We need the floor of a medical cart's cabinet, 300 a year. Everything stands on it, and the cart wants at least 20 kg down here against tipping. Datum: cart centre, x right, y rearward.

- Front castors: M12 bolts at (±232, −257).
- Rear castor arms, from below: M8 at (±232, 257) and (±193, 247), with a 12 × 28 mm locating rib, 4 mm high, midway, turned 15°. Each castor may put 1,000 N on its arm; with the wheel trailing outward that acts 147 mm beyond the inner bolt.
- Column: M8 at (±52.5, 175) and (±52.5, 225).
- Posts: M6 at (±122, 45), (0, 140), (±88, −20), (±88, 14).
- Computer: M5, 280 × 130 mm about (75, −165). Transformer: M8 at (163, 172). Smaller electrics take M3 and M4.
- Earth leads, from above: M4 at (−95, 245), (−150, −235), (±185, −30), (−165, 30), (64, −22), (−190, 205) and (−40, 146), each on bare metal.
- Plastic covers round the castor mounts, from below: M4 at (±197, −222) and (±170, 240).
- Side panels: inner faces through (±254, −280), (±210, 65), (±254, 280), with M4 screws from the side at y = −150, 0 and 150.
- Front panel: inner face at y = −278, in front of the plate's edge. Its flanges, 28 mm long and 2 mm thick, turn back along the side panels' inner faces, so the plate's front corners must clear them.

Cooling air enters from below. Spilt liquid must drain at the column.

The floor has to be heavy anyway, so one thick steel plate replaces a folded tray plus ballast. At 12 mm, S235 gives about 23 kg. The outline and slots are laser cut; holes are then drilled and tapped, and the plate is powder coated with contact areas masked.

The thickness also serves the threads. The arms' M8 screws get 12 mm of steel, and the M4 screws from the side enter the edge at mid-height with about 4 mm above and below.

At a rear corner 1,000 N × 147 mm = 147 N m bends a strip about 125 mm wide: 147,000 / (125 × 12² / 6) = 49 MPa, far below yield at 235.

Slots of 12.4 × 28.8 mm take the arms' ribs with a little play. Two fields of 10 mm wide slots let air in, and two 60 mm slots drain the column's front track and the space behind it.

The model, in build123d:

```python
"""Base plate. Steel floor of the cabinet and ballast of the cart. z = 0 is the ground under the castors; the plate's underside lies at 207."""

import math
from collections import namedtuple
from build123d import *

BASE_Z, BASE_T = 207, 12
FLOOR = BASE_Z + BASE_T
FOOT_X = 211
FOOT_Y = 236
FOOT_SPACER = 21
FOOT_HOLE = (-14, -14)
CASTOR_X = FOOT_X + FOOT_SPACER
CASTOR_Y = FOOT_Y + FOOT_SPACER
CASTOR_H = 155
FOOT_H = BASE_Z - CASTOR_H
OUTRIGGER_SPLAY = 15
OUTRIGGER_BOLTS = (-115, -75)
OUTRIGGER_PAD = (-127, -63)
OUTRIGGER_W = 28
OUTRIGGER_PLAY = 0.8
RIB_W = 12
RIB_PLAY = 0.4
REAR_FOOT_HOLE = (-139, 0)
VENT_PITCH, VENT_W, VENTS = 20, 10, [((-30, -53), 15, 36), ((-140, -150), 6, 100)]  # air slots in the base: middle, number and length
DRAIN_L = 60
HALF_W, HALF_D, WAIST_HALF, WAIST_Y = 256, 280, 212, 65
SHEET = 2
BEND_R = 3
FLANGE = 28
SEAL_W = 9
SILL_SCREW_Y = (-150, 0, 150)
POSTS = [(122, 45), (-122, 45), (0, 140)]
GRIP_X = 88
CHEEK_SCREW_Y = (-20, 14)
GRIP_POSTS = [(s * GRIP_X, y) for s in (1, -1) for y in CHEEK_SCREW_Y]  # tie the grip to the base
COMPUTER_AT = (75, -165)
COMPUTER_HOLES = (280, 130)
TRANSFORMER_AT = (163, 172)
SUPPLY_AT = (0, 48)
SUPPLY_HOLE_PITCH = 78
CONTROL_AT = (-150, 150)
CONTROL_HOLES = (90, 60)
EARTH_X = -95
FRONT_EARTH_X = -150
SIDE_EARTH_Y = -30
BASE_EARTHS = [(EARTH_X, 245, 90), (FRONT_EARTH_X, -235, -90), (185, SIDE_EARTH_Y, 0), (-185, SIDE_EARTH_Y, 180), (-165, 30, 90), (64, -22, 90), (-190, 205, 90), (-40, 146, 180)]
HARNESS_CLIP = (-72, 125)
LEAD_CLIP = (94, 125)
COLUMN_D = 70
COLUMN_Y = 200
COLUMN_FRONT, COLUMN_BACK = COLUMN_Y - COLUMN_D / 2, COLUMN_Y + COLUMN_D / 2
TRACK_DEPTH = 11
PORT_X = 52.5
PORT_Y = 25
PITCH = {3: 0.5, 4: 0.7, 5: 0.8, 6: 1, 8: 1.25, 12: 1.75}
CLEAR = {3: 3.4, 4: 4.5, 5: 5.5, 6: 6.6, 8: 9, 12: 13.5}
SIDES = (1, -1)
Z = Vector(0, 0, 1)


def outline(corners):
    """A flat face through corners (x, y), or (x, y, r) where one is rounded."""
    points, turns = [Vector(c[0], c[1]) for c in corners], []
    for k, (corner, p) in enumerate(zip(corners, points)):
        if len(corner) == 2:
            turns.append((p, p))
            continue
        r, a, b = corner[2], (points[k - 1] - p).normalized(), (points[(k + 1) % len(points)] - p).normalized()
        half = math.radians(a.get_angle(b)) / 2
        turns.append((p + a * (r / math.tan(half)), p + (a + b).normalized() * (r / math.sin(half) - r), p + b * (r / math.tan(half))))
    edges = []
    for turn, following in zip(turns, turns[1:] + turns[:1]):
        if len(turn) == 3:
            edges.append(Edge.make_three_point_arc(*turn))
        if (following[0] - turn[-1]).length > 1e-6:
            edges.append(Edge.make_line(turn[-1], following[0]))
    return Face(Wire(edges))


def beside(points, gap):
    """The polyline that runs gap to the left of points."""
    ways = [(Vector(b[:2]) - Vector(a[:2])).normalized() for a, b in zip(points, points[1:])]
    lefts = [Z.cross(w) for w in ways]
    shifts = [(a + b) * (gap / (1 + a.dot(b))) for a, b in zip(lefts[:1] + lefts, lefts + lefts[-1:])]
    return [(p[0] + s.X, p[1] + s.Y) for p, s in zip(points, shifts)]


def left_and_right(half):
    """Corners on one side of x = 0, followed by their mirror images."""
    return [*half, *((-c[0], *c[1:]) for c in half[::-1])]


Bore = namedtuple("Bore", "kind at along d depth through sink")


def drilled(at, along, d, depth, through=True, sink=0):
    return Bore("drill", Vector(at), along, d, depth, through, sink)


def tapped(at, along, thread, depth, through=False):
    return Bore("tap", Vector(at), along, thread, depth, through, 0)


def core(hole):
    """Diameter and depth of the drill that goes before a tap or a reamer."""
    if hole.kind == "tap":
        return hole.d - PITCH[hole.d], hole.depth + 3 * PITCH[hole.d] * (not hole.through)
    return round(2 * hole.d) / 2 - (0.15 if hole.d < 10 else 0.25), hole.depth + (not hole.through)


def cut_holes(holes):
    """Cuts a table of holes into the part being built."""
    cutters = []
    for hole in holes:
        past = 0.6 * hole.through
        steps = [(hole.sink / 2, -0.6), (hole.sink / 2, 0), (hole.d / 2, (hole.sink - hole.d) / 2)] if hole.sink else [(hole.d / 2, -0.6 * hole.through)]
        steps.append((hole.d / 2, hole.depth + past))
        if hole.kind in ("tap", "ream") and not hole.through:
            d, depth = core(hole)
            steps += [(d / 2, hole.depth), (d / 2, depth)]
        section = Face(Wire.make_polygon([(r, 0, z) for r, z in [(0, steps[0][1]), *steps, (0, steps[-1][1])]]))
        cutters.append(Solid.revolve(section, 360, Axis.Z).moved(Plane(origin=hole.at, z_dir=hole.along).location))
    add(cutters, mode=Mode.SUBTRACT)


def grid(width, depth, about=(0, 0)):
    return [(about[0] + a * width / 2, about[1] + b * depth / 2) for a in SIDES for b in SIDES]


SIDE_LINE = [(HALF_W, -HALF_D), (WAIST_HALF, WAIST_Y), (HALF_W, HALF_D)]


def wall(y, side=1, inset=0):
    """The point of a side panel's outer face at y, moved in by inset, and the way in."""
    a, b = (Vector(p) for p in (SIDE_LINE[:2] if y < WAIST_Y else SIDE_LINE[1:]))
    inward, p = Z.cross((b - a).normalized()), a + (b - a) * ((y - a.Y) / (b.Y - a.Y))
    p += inward * inset
    return Vector(side * p.X, p.Y), Vector(side * inward.X, inward.Y)


CORNERS = [(a, b) for b in (-1, 1) for a in (-1, 1)]
FRONT_CORNERS, REAR_CORNERS = CORNERS[:2], CORNERS[2:]
OUTRIGGERS = [Pos(a * CASTOR_X, b * CASTOR_Y, CASTOR_H) * Rot(0, 0, 90 - a * (90 - OUTRIGGER_SPLAY)) * Pos(-OUTRIGGER_BOLTS[1], 0, 0) for a, b in REAR_CORNERS]
RIB_X = sum(OUTRIGGER_PAD) / 2
COLUMN_PORTS = grid(2 * PORT_X, 2 * PORT_Y)
BASE_CASTOR_HOLES = [drilled((a * CASTOR_X, b * CASTOR_Y, FLOOR), -Z, CLEAR[12], BASE_T) for a, b in FRONT_CORNERS]
BASE_OUTRIGGER_HOLES = [tapped((p * Pos(x, 0, FOOT_H)).position, Z, 8, BASE_T, True) for p in OUTRIGGERS for x in OUTRIGGER_BOLTS]
BASE_COLUMN_HOLES = [drilled((x, COLUMN_Y + y, BASE_Z), Z, CLEAR[8], BASE_T) for x, y in COLUMN_PORTS]
BASE_POST_HOLES = [drilled((x, y, BASE_Z), Z, CLEAR[6], BASE_T) for x, y in POSTS + GRIP_POSTS]
BASE_SUPPLY_HOLES = [drilled((SUPPLY_AT[0], SUPPLY_AT[1] + s * SUPPLY_HOLE_PITCH / 2, BASE_Z), Z, CLEAR[4], BASE_T) for s in SIDES]
BASE_COMPUTER_HOLES = [tapped((x, y, FLOOR), -Z, 5, BASE_T, True) for x, y in grid(*COMPUTER_HOLES, COMPUTER_AT)]
BASE_BOARD_HOLES = [tapped((x, y, FLOOR), -Z, 3, BASE_T, True) for x, y in grid(*CONTROL_HOLES, CONTROL_AT)]
BASE_TRANSFORMER_HOLE = tapped((*TRANSFORMER_AT, FLOOR), -Z, 8, BASE_T, True)
BASE_EARTH_HOLES = [tapped((x, y, FLOOR), -Z, 4, BASE_T, True) for x, y, _ in BASE_EARTHS]
BASE_CLIP_HOLES = [tapped((x, y, FLOOR), -Z, 3, BASE_T, True) for x, y in (HARNESS_CLIP, LEAD_CLIP)]
BASE_SILL_HOLES = [tapped(wall(y, s, SHEET)[0] + Z * (BASE_Z + BASE_T / 2), wall(y, s)[1], 4, 10) for s in SIDES for y in SILL_SCREW_Y]
FOOT_PLACES = [Pos(a * FOOT_X, b * FOOT_Y, CASTOR_H) * Rot(0, 0, math.degrees(math.atan2(b, a)) - 45) for a, b in FRONT_CORNERS]
BASE_FOOT_HOLES = [tapped((p * Pos(*hole, FOOT_H)).position, Z, 4, BASE_T, True) for places, hole in ((FOOT_PLACES, FOOT_HOLE), (OUTRIGGERS, REAR_FOOT_HOLE)) for p in places]
BASE_JIG_HOLES = [*BASE_COLUMN_HOLES, *BASE_POST_HOLES, *BASE_SUPPLY_HOLES, *BASE_COMPUTER_HOLES, *BASE_BOARD_HOLES, *BASE_CLIP_HOLES, BASE_TRANSFORMER_HOLE,
                  *BASE_EARTH_HOLES, *BASE_FOOT_HOLES, *BASE_OUTRIGGER_HOLES, *BASE_SILL_HOLES]

_, waist, _ = beside(SIDE_LINE, SHEET)
front, rear = wall(FLANGE + 6 - HALF_D, 1, SHEET)[0], wall(HALF_D - 1, 1, SHEET)[0]
half = [(240, SHEET + 1 - HALF_D, 4), (front.X, front.Y, 4), (*waist, BEND_R + SHEET), (rear.X, rear.Y, 4)]
with BuildPart() as part:
    with BuildSketch(Plane.XY.offset(BASE_Z)):
        add(outline(left_and_right(half)))
        for middle, count, length in VENTS:
            with Locations(middle), GridLocations(VENT_PITCH, 0, count, 1):
                SlotOverall(length, VENT_W, rotation=90, mode=Mode.SUBTRACT)
        with Locations((0, COLUMN_FRONT + TRACK_DEPTH / 2), (0, COLUMN_BACK + SEAL_W)):  # drains, under the column's front track and just behind the column
            SlotOverall(DRAIN_L, VENT_W, mode=Mode.SUBTRACT)
        with Locations([p * Pos(RIB_X, 0, -CASTOR_H) for p in OUTRIGGERS]):  # for the outriggers' ribs
            RectangleRounded(RIB_W + RIB_PLAY, OUTRIGGER_W + OUTRIGGER_PLAY, 0.5, mode=Mode.SUBTRACT)
    extrude(amount=BASE_T)
    cut_holes(BASE_CASTOR_HOLES + BASE_JIG_HOLES)

result = part.part
```
